- In each of a transformer's three coils, a 400 V winding sits inside a 10 kV winding with oil between. This part divides that gap, so that a discharge can't cross it in one jump.
- Datum: the limb's axis and the coil's lower end.
- Inner winding: 139.5 mm radius outside. Outer winding: 149.5 mm radius inside.
- On one side both stand out 8 mm further, in a flat 80 mm wide, to pass over a lead bar.
- Upright strips 4 mm thick space the windings on both sides of this part, at most 33° apart.
- Oil must rise freely along both windings.
- Board rings close the coil at 0 and 526 mm. The outer winding's copper runs from 12 to 514 mm.
- Test: 75 kV impulse.
- Oil at up to 105 °C.
- 1,200 a year.

Insulation and cooling share a gap of 10 mm. A thin wall in its middle serves both: it blocks a straight path through the oil and leaves a duct on each side, so that both windings are cooled.

The strips take 4 mm a side, with 0.1 mm of play. What remains is 10 - 2 x 4.1 = 1.8 mm of wall, from 143.6 to 145.4 mm radius.

The barrier follows the windings' shape, round with an 80 mm flat that stands out 8 mm. A plain cylinder would run into the inner winding over the lead bar, where that winding reaches 147.5 mm.

It is 526 mm high, the coil's full height. It therefore stands 12 mm past the outer winding's copper at each end, and a discharge would have to go round that edge.

It is wound from epoxy-coated paper on a mould of its inside shape, and cured there. Wound straight over the strips, the paper would run flat from one to the next: between strips 8 mm wide and 30° apart it would sink by 143.5 x (1 - cos 13.4°) = 3.9 mm, and all but shut the 4 mm duct. The stiff wall is slid over the inner winding from the lower end, since the lead bars turn outward above the coil, and the strips are then pushed in.

CAD program (CadQuery, mm):

```python
"""Main barrier. It has a duct on each side, so that oil cools both windings' faces."""

import math
import cadquery as cq

COIL_H = 526
LV_IN = 112
LV_OUT = 139.5
HV_IN = 149.5
COIL_BULGE = 8  # over the LV lead bars the coil stands out by so much
DUCT = 4
DUCT_PLAY = 0.1
BARRIER_IN, BARRIER_OUT = LV_OUT + DUCT + DUCT_PLAY, HV_IN - DUCT - DUCT_PLAY
BAR_W = 80


def polar(r, angle):
    return r * math.cos(math.radians(angle)), r * math.sin(math.radians(angle))


def flank_angle(bulge):
    """Where a turn leaves its circle, to run straight to the lead bars' edge."""
    return math.degrees(math.atan2(LV_IN, BAR_W / 2) - math.acos((LV_IN - bulge) / math.hypot(LV_IN, BAR_W / 2)))


def coil_outline(r, bulge=COIL_BULGE):
    """One turn: round, with a flat crown as wide as the lead bars toward +y."""
    angle, crown = flank_angle(bulge), r + bulge
    right, left = polar(r, angle), polar(r, 180 - angle)
    # the crown's corners are rounded about the lead bars' edges
    edge = BAR_W / 2
    corner_x, corner_y = polar(crown - LV_IN, angle)
    mid_x, mid_y = polar(crown - LV_IN, (angle + 90) / 2)
    return (
        cq.Workplane("XY")
        .moveTo(*right)
        .lineTo(edge + corner_x, LV_IN + corner_y)
        .threePointArc((edge + mid_x, LV_IN + mid_y), (edge, crown))
        .lineTo(-edge, crown)
        .threePointArc((-edge - mid_x, LV_IN + mid_y), (-edge - corner_x, LV_IN + corner_y))
        .lineTo(*left)
        .threePointArc((0, -r), right)
        .close()
    )


inside = BARRIER_IN
outside = BARRIER_OUT
height = COIL_H

result = coil_outline(outside).extrude(height).cut(coil_outline(inside).extrude(height))
```
